A three-pole circuit breaker's contacts sit in an insulating housing, split across its depth; this is the rear half. In mm: x from the middle, y rearward from the joint, z from the shelf. Poles at x −95, 0, 95.

- Conductors, 64 x 20, leave rearward at z 102 and 214. Their heads' backs: y 22 and 44, each with two M6, ±18 aside, 19 above.
- Ø10 axles of the moving contacts: y 0, z 71.
- Front half: M6 at x ±47.5, z 66, 196, 246.
- Sensors 84 x 49 x 27 round the lower conductors, fitted from behind. Their cover: four 3.5 tapping screws, x ±47.5, z 86 and 118. Their leads run forward in the left flank, z 60 to 68; a glued-in insulating liner, 0.8 thick, bridges the joint there from y −28 to 28.
- Arc chutes, 83.4 wide, stand at z 254 and reach y 50.5; their covers' M4: ±25 aside, y 56, z 352.
- Steel cheeks at x ±143: M5 at y 39, z 162 and 246.
- 690 V, arcs: clearance 8, creepage 14.
- Short circuit: 14 kN across the joint.
- 2,000 a year.

Live copper, arcs and three poles in 286 mm call for a moulding that stands heat and tracking. I compression mould it in BMC, one piece for all poles, so neighbouring chambers share a 10 mm wall.

A plain joint would give only those 10 mm of creepage. A tongue 4 mm deep makes it 10 + 2 x 4 = 18 mm. In the thinner outer walls a lip reaches 10 mm into the front half, for about 15 mm to the steel cheek. But the lip starts only at z 74, above the axles. On the left the live axle ends at x −131.7, 0.5 mm from the wall of the sensors' duct, and from there a plain joint would leave 143 − 132 = 11 mm to the cheek, 3 short of the 14. So I seal the joint of both outer walls, the duct's walls included, with silicone from its foot up to z 80. That leaves no surface to creep along there, and above it the lip gives 10 along its side, 2 round its tip and 3 out to the cheek, 15 mm. The silicone is a neutral-curing one, since acetic ones attack copper. It goes on the rear half's face just before the housing is closed, as a thin film that stops 1 mm short of the inner edge, so that none squeezes onto the axles.

Each conductor's head lies ahead of its wall, so the contact force presses the upper head against the moulding and doesn't pull on its screws. The joint runs through the axles' centres: each half has half a bearing, and closing the housing traps the axles.

The bolts pass through 12 mm spigots, which lengthen the path there too. At 14 kN each washer presses on its seat with 2,333/80 = 29 MPa. Pockets of 85 x 52 mm take the sensors from behind.

The model, in build123d:

```python
"""Rear casing. Here y counts from the breaker's front face, so the joint lies at y = 244."""

import math
from functools import cache
from build123d import *

DRAFT = 0.5
SIDES = (-1, 1)
ORIGIN = (0, 0)
POLE_PITCH = 95
POLES_X = (-POLE_PITCH, 0, POLE_PITCH)
BAR_T = 20
ROWS_Z = (92 + BAR_T / 2, 92 + 112 + BAR_T / 2)
CASE_HALF = 143
CASE_FRONT, CASE_SPLIT, CASE_REAR, CASE_Z = 176, 244, 305, (54, 352)
CHAMBER_HALF, LEDGE_HALF, LEDGE_Z = 42.5, 35, (238, 254)
CASE_BOLTS = [(s * POLE_PITCH / 2, z) for s in SIDES for z in (66, 196, 246)]
CASE_BOSS_D = 19
CASE_SPIGOT = (12, 8)
REAR_CHEEK_SCREWS = [(283, 162), (283, 246)]
SENSOR_SCREWS = [(s * POLE_PITCH / 2, z) for s in SIDES for z in (86, 118)]
VENT_SCREWS_X = (-25, 25)
VENT_SCREWS_Y = (181, 300)
DUCT_X, DUCT_Z = (-CASE_HALF, 7.5 - CASE_HALF), (60, 68)
LINER_T, LINER_Y = 0.8, (CASE_SPLIT - 28, CASE_SPLIT + 28)
LAP_X, LAP_DEEP, LAP_FOOT = (137.7, 140.1), 10, 74
CASE_BOLT_SEAT = CASE_SPLIT + 30.4
HEAD_SCREW_SEAT = 4.2
CONDUCTOR_W = 64
HEAD_T = 14
HEAD_SCREW_X = 18
HEAD_SCREW_Z = 19
HEADS_Y = (252, 274)
CARRIER_PIVOT = (CASE_SPLIT, 71)
CARRIER_HALF = 33.2


def outline(*corners):
    """A polygon of corners (u, v), or (u, v, radius) where they are rounded."""
    if sum(a[0] * b[1] - b[0] * a[1] for a, b in zip(corners, corners[1:] + corners[:1])) < 0:
        corners = corners[::-1]
    runs = []
    for before, corner, after in zip(corners[-1:] + corners[:-1], corners, corners[1:] + corners[:1]):
        tip, radius = Vector(corner[:2]), corner[2] if len(corner) > 2 else 0
        if radius:
            a, b = (Vector(before[:2]) - tip).normalized(), (Vector(after[:2]) - tip).normalized()
            half = math.acos(a.dot(b)) / 2
            leg = radius / math.tan(half)
            runs.append((tip + a * leg, tip + (a + b).normalized() * (radius / math.sin(half) - radius), tip + b * leg))
        else:
            runs.append((tip,))
    with BuildSketch(mode=Mode.PRIVATE) as sketch:
        with BuildLine():
            for run, following in zip(runs, runs[1:] + runs[:1]):
                if len(run) == 3:
                    ThreePointArc(*run)
                if (following[0] - run[-1]).length > 1e-6:
                    Line(run[-1], following[0])
        make_face()
    return sketch.sketch


def rect(u0, u1, v0, v1, radius=0):
    return outline((u0, v0, radius), (u1, v0, radius), (u1, v1, radius), (u0, v1, radius))


def repeated(shape, places):
    with BuildSketch(mode=Mode.PRIVATE) as sketch:
        with Locations(*places):
            add(shape)
    return sketch.sketch


def rects(width, height, places, radius=0):
    return repeated(rect(-width / 2, width / 2, -height / 2, height / 2, radius), places)


def discs(diameter, places=(ORIGIN,)):
    with BuildSketch(mode=Mode.PRIVATE) as sketch:
        with Locations(*places):
            Circle(diameter / 2)
    return sketch.sketch


def pad(axis, start, end, sketch, draft=0, mode=Mode.ADD):
    """Extrudes the sketch from start to end along the axis; with draft it narrows on the way."""
    plane, sign = {"x": (Plane.YZ, 1), "y": (Plane.XZ, -1), "z": (Plane.XY, 1)}[axis]
    faces = [face if face.normal_at().Z > 0 else -face for face in sketch.faces()]
    prism = extrude(faces, abs(end - start), taper=draft, mode=Mode.PRIVATE)
    if (end - start) * sign < 0:
        prism = prism.mirror(Plane.XY)
    add(prism.moved(plane.offset(start * sign).location), mode=mode)


def pocket(axis, start, end, sketch, draft=0):
    pad(axis, start, end, sketch, draft, Mode.SUBTRACT)


def bore(axis, start, end, diameter, places=(ORIGIN,), draft=0):
    pocket(axis, start, end, discs(diameter, places), draft)


INSERT_HOLES = {3: 4.2, 4: 5.6, 5: 7, 6: 8}


def chambers(half, z0, z1):
    return rects(2 * half, z1 - z0, [(x, (z0 + z1) / 2) for x in POLES_X], 1.5)


def cheek_bosses(z0, z1):
    return rects(8, z1 - z0, [(s * (CASE_HALF - 8), (z0 + z1) / 2) for s in SIDES], 1.5)


def joint_tongues(width):
    """Tongues in the walls between the poles lengthen the creepage path across the joint; they run on through the spigots round the bolts."""
    z0, z1 = CASE_BOLTS[0][1], CASE_Z[1] - 6
    return rects(width, z1 - z0 + width, [(s * POLE_PITCH / 2, (z0 + z1) / 2) for s in SIDES], 1)


def joint_laps(inner, outer, foot, top):
    """In the outer walls a lip of the rear casing laps inside the front one: the gas presses it shut, and from its foot up the path to the cheek is over 14.
    Below it, and up to z = 80, silicone seals the outer walls' joint, the duct's walls included."""
    return rects(outer - inner, top - foot, [(s * (inner + outer) / 2, (foot + top) / 2) for s in SIDES], 0.5)


def vent_screws(*rows):
    return [(x + u, y) for y in rows for x in POLES_X for u in VENT_SCREWS_X]


def pivot_seats(wall):
    """Half of each carrier's bearing, and the bosses of the lower casing bolts."""
    pad("y", wall, CASE_SPLIT, rects(10, 22, [(x + s * 27.5, 69) for x in POLES_X for s in SIDES], 1), DRAFT)
    pad("y", wall, CASE_SPLIT, discs(CASE_BOSS_D, CASE_BOLTS[::3]), DRAFT)
    for x in POLES_X:
        bore("x", x - CARRIER_HALF, x + CARRIER_HALF, 10.2, [CARRIER_PIVOT])


def cheek_inserts(places):
    for s in SIDES:
        bore("x", s * CASE_HALF, s * (CASE_HALF - 9), INSERT_HOLES[5], places)


def duct(floor):
    """A groove in the left flank takes the sensors' leads to the front; the cheek closes it."""
    pad("y", floor, CASE_SPLIT, rect(DUCT_X[0] + 2, DUCT_X[1] + 3.5, DUCT_Z[0] - 3, DUCT_Z[1] + 3.5, 1.5), DRAFT)
    pocket("x", *DUCT_X, rect(CASE_FRONT, CASE_REAR + 1, *DUCT_Z), DRAFT)
    pocket("x", DUCT_X[0], DUCT_X[1] + LINER_T, rect(LINER_Y[0] - 0.4, LINER_Y[1] + 0.4, DUCT_Z[0] - LINER_T - 0.1, DUCT_Z[1] + LINER_T + 0.1), DRAFT)


@cache
def make_rear_casing():
    (z0, z1), (low, high) = CASE_Z, (y + HEAD_T for y in HEADS_Y)
    with BuildPart() as piece:
        pad("x", -CASE_HALF, CASE_HALF, outline((CASE_SPLIT, z0), (CASE_REAR, z0 + 0.6), (CASE_REAR, z1), (CASE_SPLIT, z1)))
        pocket("y", CASE_SPLIT, low, chambers(CHAMBER_HALF, z0 + 6, LEDGE_Z[0]), DRAFT)
        pocket("y", CASE_SPLIT, high, chambers(CHAMBER_HALF, 134.5, LEDGE_Z[0]), DRAFT)
        pocket("y", CASE_SPLIT, high, chambers(LEDGE_HALF, LEDGE_Z[0] - 4, LEDGE_Z[1] + 4), DRAFT)
        pocket("y", CASE_SPLIT, CASE_REAR - 10, chambers(CHAMBER_HALF, LEDGE_Z[1], z1 + 4), DRAFT)
        pad("y", high + 1, 274, cheek_bosses(153, 171), DRAFT)
        pivot_seats(low + 1)
        pad("y", high + 1, CASE_SPLIT, discs(CASE_BOSS_D, CASE_BOLTS[1::3]), DRAFT)
        pad("y", CASE_SPLIT, CASE_SPLIT - CASE_SPIGOT[1], discs(CASE_SPIGOT[0], CASE_BOLTS), DRAFT)
        pad("y", CASE_SPLIT, CASE_SPLIT - 4, joint_tongues(3), DRAFT)
        pad("y", CASE_SPLIT, CASE_SPLIT - LAP_DEEP, joint_laps(*LAP_X, LAP_FOOT, z1 - 0.2), DRAFT)
        pocket("y", CASE_REAR, low + 12, chambers(CHAMBER_HALF, 77, 129), DRAFT)  # sensor pockets
        pocket("y", CASE_REAR, low + 8, chambers(36, z0 + 6, 72), DRAFT)
        duct(low + 1)
        pocket("y", CASE_REAR, low + 12, rect(DUCT_X[0] + 4, POLES_X[0], z0 + 6, 72), DRAFT)  # ways from the sensors to the duct
        pocket("y", CASE_REAR, CASE_REAR - 14, rect(POLES_X[0], POLES_X[2], z0 + 6, 72), DRAFT)
        pocket("y", CASE_REAR, CASE_REAR - 18, chambers(14, 68, 81), DRAFT)
        pocket("y", low + 12, low + 7, rects(5, 51.4, [(x + s * 39.7, 103) for x in POLES_X for s in SIDES], 1), DRAFT)  # coring
        pocket("y", CASE_REAR, high + 8, chambers(CHAMBER_HALF, 134, 234), DRAFT)
        pocket("y", CASE_REAR, high + 8, chambers(39, 228, 250), DRAFT)
        pad("y", high + 7, CASE_REAR, discs(CASE_BOSS_D, CASE_BOLTS[1::3]), DRAFT)
        pocket("y", CASE_REAR, CASE_REAR - 3, chambers(38, 260, 334))
        for wall, z in zip((low, high), ROWS_Z):
            screws = [(x + s * HEAD_SCREW_X, z + HEAD_SCREW_Z) for x in POLES_X for s in SIDES]
            pocket("y", wall + 13, wall, rects(CONDUCTOR_W + 0.7, BAR_T + 0.7, [(x, z) for x in POLES_X]), DRAFT)
            bore("y", wall, wall + 13, 6.6, screws)
            bore("y", wall + 13, wall + HEAD_SCREW_SEAT, 12.6, screws, DRAFT)
        bore("y", CASE_SPLIT - CASE_SPIGOT[1], CASE_BOLT_SEAT, 7.2, CASE_BOLTS, DRAFT)
        bore("y", CASE_REAR, CASE_BOLT_SEAT, 13, CASE_BOLTS, DRAFT)
        bore("y", CASE_REAR, CASE_REAR - 10, 2.8, SENSOR_SCREWS)
        cheek_inserts(REAR_CHEEK_SCREWS)
        bore("z", z1, z1 - 12, INSERT_HOLES[4], vent_screws(VENT_SCREWS_Y[1]))
    return piece.part


result = make_rear_casing()
```
